- On top of a robot's turning column, it carries the upper clamp of the main cable bundle and a clip for the end of an outside conduit.
- Datum: the column's axis, heights from the underside of the base. Forward is positive; "near" is the side of the upright wall.
- Wall: a flat recess 33 mm to the near side, facing the axis. It is 2 to 3 mm deep, 36 to 96 mm forward, and open upward from height 503.5. Its floor has two M6 threads, 12 mm deep, 50 and 82 mm forward at height 518. A motor's top lies below, at 490.
- Clamp: middle at 12 mm rearward, height 557, leaning 8 degrees forward. Two M6 screws 40 mm apart across the leads. Its seat faces away from the wall, 27 mm to the near side of the axis.
- Clip: one M6 stud, 88 mm rearward, height 549, same seat plane.
- Load: leads and conduit pull with up to 100 N.
- Workshop air with coolant mist; 300 pieces yearly.

Both seats lie in one plane, 6 mm in front of the recess's floor. A flat 6 mm plate therefore bridges wall and clamps without a bend. It is laser cut from S235, tapped in a jig and zinc plated.

The foot is 60 mm wide and drops into the recess, whose sides keep it from turning, so two M6 screws are enough. From there a 42 mm high arm runs rearward to 102 mm behind the axis, past the clip. Its lower edge stays well above the motor. The three M6 threads are cut straight through the plate, which saves nuts.

The worst pull is 100 N square to the plate at the clip, 124 mm from the foot's edge. There the plate is 32 mm high: 12,400 / (32 x 6² / 6) = 65 MPa. Outside corners are rounded 8 to 20 mm.

The model, in build123d:

```python
"""Turret bracket. Its x runs forward from the column's axis, its y is the height, and its z runs from the clamps' seat plane toward the wall."""

from math import radians, tan
from typing import NamedTuple
from build123d import *

LEAD_IN, SEAL_LEAD = 0.5, 24  # chamfer of a fit; angle of the cone that leads a lip seal on (DIN 3760)
PITCH = {3: 0.5, 4: 0.7, 5: 0.8, 6: 1, 8: 1.25, 10: 1.5, 12: 1.75, 16: 2, 20: 1.5, 30: 1.5}  # fine from M20 on
TAP_DRILL = {3: 2.5, 4: 3.3, 5: 4.2, 6: 5, 8: 6.8, 10: 8.5, 12: 10.2, 16: 14, 20: 18.5, 30: 28.5}
CLEARANCE = {3: 3.4, 4: 4.5, 5: 5.5, 6: 6.6, 8: 9, 10: 11, 12: 13.5, 16: 18}  # ISO 273 medium, but for M16, which has 17.5 there
COUNTERBORE = {3: 6.5, 4: 8, 5: 10, 6: 11, 8: 15, 10: 18, 12: 20, 16: 32}
X, Y, Z = Vector(1, 0, 0), Vector(0, 1, 0), Vector(0, 0, 1)


def facing(way, at=(0, 0, 0)):
    """The plane through a point that looks along way. Its x stays as near to the piece's x as it can."""
    along = Y if abs(way.X) > 0.99 else X - way * way.X
    return Plane(at, x_dir=along, z_dir=way)


def stand(way, at):
    """Places a piece with its origin at a point and its z along way."""
    return Location(facing(way, at))


def moved(points, by):
    """Points shifted by a vector, or carried along by a location."""
    return [(by * Pos(p)).position if isinstance(by, Location) else Vector(p) + by for p in points]


def outline(corners, plane=Plane.XY):
    """A polygon; a corner (u, v, r) is rounded."""
    with BuildSketch(plane) as sketch:
        Polygon(*[c[:2] for c in corners], align=None)
        for u, v, *radius in corners:
            if any(radius):
                fillet(sketch.vertices().sort_by_distance((u, v))[0], radius[0])
    return sketch.sketch


class Turned(NamedTuple):
    """A piece of revolution about z. Outside and inside are steps (diameter, up to z), from z = start."""

    start: float
    outside: list
    inside: list = ()
    edge: float = LEAD_IN
    cones: tuple = ()  # z and depth of each lead-in for a lip seal
    bells: tuple = ()  # z and radius of each rounded mouth of the bore

    def side(self, steps, outward):
        """The (radius, z) line of one side, with a chamfer on each corner that stands out."""
        line, z0 = [], self.start
        for k, (d, z1) in enumerate(steps):
            rises = [outward * (d - steps[n][0]) / 2 if 0 <= n < len(steps) else d for n in (k - 1, k + 1)]
            cones, bells = (dict(self.cones), {}) if outward > 0 else ({}, dict(self.bells))
            c0, c1 = [min(self.edge, rise / 2) if rise > 0 and d and z not in bells else 0 for rise, z in zip(rises, (z0, z1))]
            (c0, l0), (c1, l1) = [(cones[z], cones[z] / tan(radians(SEAL_LEAD))) if c and z in cones else (c, c) for c, z in ((c0, z0), (c1, z1))]
            line += [(d / 2 - outward * c0, z0)] * bool(c0) + [(d / 2, z0 + l0), (d / 2, z1 - l1)] + [(d / 2 - outward * c1, z1)] * bool(c1)
            z0 = z1
        return line

    def section(self):
        inside, bells = self.inside or [(0, self.outside[-1][1])], dict(self.bells)
        bore = [(r, z, bells[z]) if z in bells else (r, z) for r, z in self.side(inside, -1)]
        return outline(self.side(self.outside, 1) + bore[::-1], Plane.XZ)


class Holes(NamedTuple):
    """Like holes. Way points out of the metal; the points are their mouths, where a screw's head bears."""

    way: Vector
    points: list
    d: float
    depth: float
    kind: str = "drill"  # drill, flat, ream, tap, or screw: the clearance hole for that thread
    through: bool = True
    sunk: float = 0  # height of the counterbore over the mouth
    sunk_d: float = 0  # its diameter, where the usual one has no room

    def seats(self, lift=0):
        return [stand(self.way, Vector(p) + self.way * lift) for p in self.points]

    def room(self):
        steps = [(CLEARANCE[self.d] if self.kind == "screw" else self.d, 0)]
        bottom = -self.depth
        if self.kind == "tap" and not self.through:
            steps.insert(0, (TAP_DRILL[self.d], bottom))
            bottom -= 2 * PITCH[self.d]
        if self.sunk:
            steps.append((self.sunk_d or COUNTERBORE[self.d], self.sunk))
        with BuildPart() as room:
            revolve(Turned(bottom, steps, edge=0).section(), Axis.Z)
        return room.part


def tapped(way, points, d, depth, through=False, sunk=0):
    return Holes(way, points, d, depth, "tap", through, sunk)


def bolted(way, points, d, grip, sunk=0):
    return Holes(way, points, d, grip, "screw", True, sunk)


def carried(holes, place):
    """The same holes, seen from the frame in which their piece has this place."""
    return holes._replace(way=moved([holes.way], place)[0] - place.position, points=moved(holes.points, place))


def machine(*features):
    """Cuts holes, bores and pockets into the part that is being built."""
    rooms = [(feature.room(), feature.seats()) for feature in features]
    if rooms:
        add([seat * room for room, seats in rooms for seat in seats], mode=Mode.SUBTRACT)


BLOCK = (30, 59, 42)
BLOCK_COVER = (BLOCK[0], 57, 3)
BLOCK_TOP = BLOCK[2] + BLOCK_COVER[2]
BLOCK_SCREWS = bolted(Z, [(0, y, BLOCK_TOP) for y in (-20, 20)], 6, BLOCK_TOP)
TURRET_BRACKET_T, TURRET_BRACKET_Y, TWIST_LEAN, CONDUIT_LEAN = 6, -27, 8, 16
TURRET_BRACKET_PLACE, TURRET_CLAMP_Z = stand(-Y, Y * TURRET_BRACKET_Y), 557
TURRET_BRACKET_FOOT, TURRET_BRACKET_WIDTH, TURRET_BRACKET_HEAD = Vector(66, 504), 60, (-102, 8, 42)  # the head: from x, to x, high
TURRET_BRACKET_SCREWS = bolted(-Z, [TURRET_BRACKET_FOOT + (x, 14) for x in (-16, 16)], 6, TURRET_BRACKET_T)
TURRET_CLAMP = stand(Y, (-12, TURRET_BRACKET_Y, TURRET_CLAMP_Z)) * Rot(Z=TWIST_LEAN - 90)
TURRET_CLIP = stand(Y, (-88, TURRET_BRACKET_Y, TURRET_CLAMP_Z - 8)) * Rot(Z=90 - CONDUIT_LEAN)
TURRET_BRACKET_THREADS = carried(tapped(Y, [*moved(BLOCK_SCREWS.points, TURRET_CLAMP * Pos(0, 0, -BLOCK_TOP)), TURRET_CLIP.position], BLOCK_SCREWS.d,
                                        TURRET_BRACKET_T, through=True), TURRET_BRACKET_PLACE.inverse())

(x, z, _), half, (rear, front, height) = TURRET_BRACKET_FOOT, TURRET_BRACKET_WIDTH / 2, TURRET_BRACKET_HEAD
low, top = TURRET_CLAMP_Z - height / 2, TURRET_CLAMP_Z + height / 2
with BuildPart() as bracket:
    extrude(outline([(x - half, z, 8), (x + half, z, 8), (x + half, low, 20), (x - 6, top, 20), (rear, top, 10), (rear, low, 10),
                     (front, low, 10), (x - half, low + 10, 5)]), TURRET_BRACKET_T)
    machine(TURRET_BRACKET_SCREWS, TURRET_BRACKET_THREADS)

result = bracket.part
```
